- Softens the seat of a walking machine for one rider of up to 100 kg (1,000 N).
- Datum: the top of a flat metal seat pan, at the middle of its rear edge, where an upright wall begins.
- Pan: reaches 322 mm forward and 309 mm to each side, and ends at side walls. Its screw heads are sunk flush.
- A back pad hangs on the rear wall. Its lower edge is 26 mm above the pan.
- The rider climbs on over the front edge, and the machine sways as it walks.
- The pan's screws must stay reachable for service.
- Used indoors and dry; 5 a year.

The rider covers only about 400 mm of the width and the 290 mm in front of the back pad. So 1,000 N gives 1,000 / (0.40 × 0.29) = 8.6 kPa on average, and more under the sit bones. Soft upholstery foam, which squeezes by 40% at about 4 kPa, would go flat on the metal. Firm flat foam can carry the load: rebonded foam that takes about 15 kPa at 40%. A moulded shape would need a tool for five pieces a year. So I cut the cushion from 25 mm sheet of the firm foam.

At 25 mm the foam alone fits under the back pad with 1 mm to spare. The tape that holds it down adds about 3 mm, so the cushion presses about 2 mm into the pad, and the foam gives that much. A thicker cushion would lift the rider further above a swaying machine.

It measures 602 × 314 mm. That leaves 8 mm to each side wall and 2 mm to the rear wall, so it goes in and comes out by hand. In front it stops 6 mm short of the pan's edge, where a climbing rider would otherwise catch and peel it. The corners are rounded to 30 mm, since sharp foam corners tear first.

Both faces are flat, so it covers the sunk screws and needs no holes.

Its shape doesn't stop it from sliding forward when the machine sways or the rider climbs on. So it is held to the pan by self-adhesive hook-and-loop tape, which isn't drawn, and pulls off to reach the screws.

The part in FreeCAD (millimetres):

```python
"""Seat cushion. Forward is -x and up is +z; the brief's datum lies at (93, 0, 588)."""

import FreeCAD as App
import Part
from FreeCAD import Vector

TRUNK_WALL = 12
TRUNK_X = (105, 325)
CHEST_X = TRUNK_X[0] - TRUNK_WALL
SEAT_Z, PAN, SEAT_FRONT = 576, 12, -233
SEAT_Y = 309
CUSHION = 25

cushion = Part.makeBox(
    (CHEST_X - 2) - (SEAT_FRONT + 10),
    2 * (SEAT_Y - 8),
    CUSHION,
    Vector(SEAT_FRONT + 10, -(SEAT_Y - 8), SEAT_Z + PAN),
)
corners = [e for e in cushion.Edges if e.BoundBox.ZLength > CUSHION / 2]
cushion = cushion.makeFillet(30, corners)

result = cushion
Part.show(result)
```
